A silicone tail fin needs a spring inside it that ties it to the last joint of a robot fish. Take x back from the fish's snout and z up.

The fish's tail post has a channel from x 518 to 529.5, 26.6 mm high about z 120, with two M3 screws at x 524, 15 mm apart in height, and a plate that clamps the spring flat. From there it leaves the shell through a slot 1.1 mm wide and as high as the channel. The silicone begins at x 531 and ends at x 640. Its scaled root is 21 mm thick at x 531 and about 10 mm at x 550, and ends at x 557; the fan behind it thins from 4.3 mm to 2.8 mm at the tip, and is 124 mm high at x 593.

Swimming puts about 4 N sideways on the fin near x 586, reversing four times a second for hours. The root should yield by a few millimetres only, and the fin's tip must stay soft. The silicone is moulded round the part and must not slip off. Pool water. 100 a year.

The slot allows a thin sheet, and the reversing load asks for a hard, springy one: 0.6 mm stainless 316, hard-rolled and laser-cut, with no tool to pay for. The usual spring grade, 301, has no molybdenum, and pool water can pit it in the crevices under the clamp and the silicone, where it bends. 316 has molybdenum and resists this better; hard-rolled, it is as stiff, and bears the stress below as well.

The tang is 26 mm high, for 0.3 mm of play above and below in the channel, with two 3.4 mm holes for the screws. The worst section is where the clamp lets go, at x 529.5: 4 N × 56.5 mm over 26 × 0.6² / 6 = 1.56 mm³ gives 145 MPa, low for hard-rolled 316. At that width the fin's middle would move 2.7 mm; the blade beyond is wider, so it moves less.

The blade spreads to 61 mm at x 588 to support the fan, then narrows and stops at x 602, which leaves 38 mm of silicone free at the tip. Five 6 mm holes let the silicone join through the sheet. All outer corners are rounded to 2 mm, so that they don't cut it.

CAD program (CadQuery, mm):

```python
"""Fin spine, drawn lying flat: x is the fish's x, y is the fish's z, and z runs across the fish from its middle plane."""

import cadquery as cq

SPINE_T, SPINE_KEY_D = 0.6, 6  # hard-rolled stainless 316 sheet in the tail fin
SPINE_TANG = dict(x=518.5, z=120, width=26, screw_x=524, screw_pitch=15)
SPINE_BLADE = [(537, 13), (588, 31), (602, 13)]  # x, half height
SPINE_KEYS = [(548, 0), (566, 0), (582, 15), (582, -15), (590, 0)]
CLEARANCE = {2: 2.4, 2.5: 2.9, 3: 3.4, 4: 4.5}


def spine_screws():
    return [(SPINE_TANG["screw_x"], SPINE_TANG["z"] + way * SPINE_TANG["screw_pitch"] / 2) for way in (1, -1)]


def make_fin_spine():
    z = SPINE_TANG["z"]
    top = [(SPINE_TANG["x"], SPINE_TANG["width"] / 2), *SPINE_BLADE]
    outline = [(x, z - h) for x, h in top] + [(x, z + h) for x, h in top[::-1]]
    sketch = (
        cq.Sketch()
        .polygon([*outline, outline[0]])
        .vertices()
        .fillet(2)
        .reset()
        .push([(x, z + h) for x, h in SPINE_KEYS])
        .circle(SPINE_KEY_D / 2, mode="s")
        .reset()
        .push(spine_screws())
        .circle(CLEARANCE[3] / 2, mode="s")
        .reset()
    )
    return cq.Workplane("XY").placeSketch(sketch).extrude(SPINE_T / 2, both=True)


result = make_fin_spine()
```
